Switchgear and air units of a laboratory bench hang on one panel inside its cabinet, fixed to two uprights. Datum: midway between the uprights, heights from the floor.

- Uprights: centred 500 mm to each side, with M5 threads at heights 300 and 700.
- A 560 mm switchgear rail, holes 540 apart, for units up to 125 high. The breaker and power supply sit at its left end.
- A mains cover, 190 x 250 mm, over those two units, on two M4 pillars 90 apart across and 200 in height.
- An air filter unit, 110 x 170 mm, and a manifold, 110 x 30 mm, each with M5 holes 90 apart.
- A 7 mm mains lead that arrives from behind at the left; air arrives at the right.
- One M5 earth bolt.
- Total load 5 kg.
- Free space: 600 mm to each side, heights 130 to 760.
- 25 a year.

Everything bolts to one flat face, so a laser-cut sheet with all holes in one program is enough. I choose 1.9 mm galvanised steel. It needs no paint, so the earth bolt meets bare metal.

The sheet is 1,060 x 480 mm with 5 mm corners, and reaches 30 mm past the uprights' centres and 40 mm past the screws in height. The rail's holes are at height 600, at -460 and 80. Mains units hang left, the manifold and filter right, at 220 and 380, away from the 230 V. A 12 mm hole at height 505, straight below the breaker, takes the mains lead and its grommet.

The weak point is stiffness. The sheet has no flanges, and a 50 N push at mid-span could bow it by up to 18 mm when bare. The units are therefore clipped on at the bench, before the plate goes in.

The part in FreeCAD (millimetres):

```python
"""Mounting plate, drawn lying on its back: x from midway between the uprights, y up from the floor. The constants call that height z."""

import FreeCAD as App
import Part
from FreeCAD import Vector

GAUGE_14 = 1.9
CLEAR = {3: 3.4, 4: 4.5, 5: 5.5, 6: 6.6, 8: 9, 10: 11}
SIDES = (-1, 1)
MULLION_X = 500
CATCH_Z = 763
MOUNTING_PLATE, MOUNTING_HOLES_Z = (530, 260, 740), (300, 700)  # half width, bottom, top
DIN_Z = 600
DIN_X = -190
DIN_HOLES = (-270, 270)
AIR_UNITS = {"Service unit": (380, 520, 110, 170, 60), "Air manifold": (220, 600, 110, 30, 30)}  # x, z, width, height, depth
AIR_UNIT_HOLES = 45
MAINS_X = -385
MAINS_PILLARS = ((-70, 100), (20, -100))
MAINS_WAY = (-420, 505, 12)


def drill(shape, points, d, depth):
    return shape.cut([Part.makeCylinder(d / 2, depth, Vector(x, y, 0)) for x, y in points])


MOUNTING_SCREWS = [(s * MULLION_X, z) for s in SIDES for z in MOUNTING_HOLES_Z]
AIR_UNIT_SCREWS = [(x + s * AIR_UNIT_HOLES, z) for x, z, *_ in AIR_UNITS.values() for s in SIDES]
MAINS_SCREWS = [(MAINS_X + x, DIN_Z + z) for x, z in MAINS_PILLARS]
EARTH_BOLTS = ((-110, 450), (-660, 400), (-850, CATCH_Z))  # only the first is in this plate; the others are in other sheets of the cabinet


half, bottom, top = MOUNTING_PLATE
part = Part.makeBox(2 * half, top - bottom, GAUGE_14, Vector(-half, bottom, 0))
part = part.makeFillet(5, [e for e in part.Edges if abs(e.Length - GAUGE_14) < 1e-6])
part = drill(part, MOUNTING_SCREWS + AIR_UNIT_SCREWS + [EARTH_BOLTS[0]] + [(DIN_X + x, DIN_Z) for x in DIN_HOLES], CLEAR[5], GAUGE_14)
part = drill(part, MAINS_SCREWS, CLEAR[4], GAUGE_14)
part = drill(part, [MAINS_WAY[:2]], MAINS_WAY[2], GAUGE_14)

result = part
Part.show(result)
```
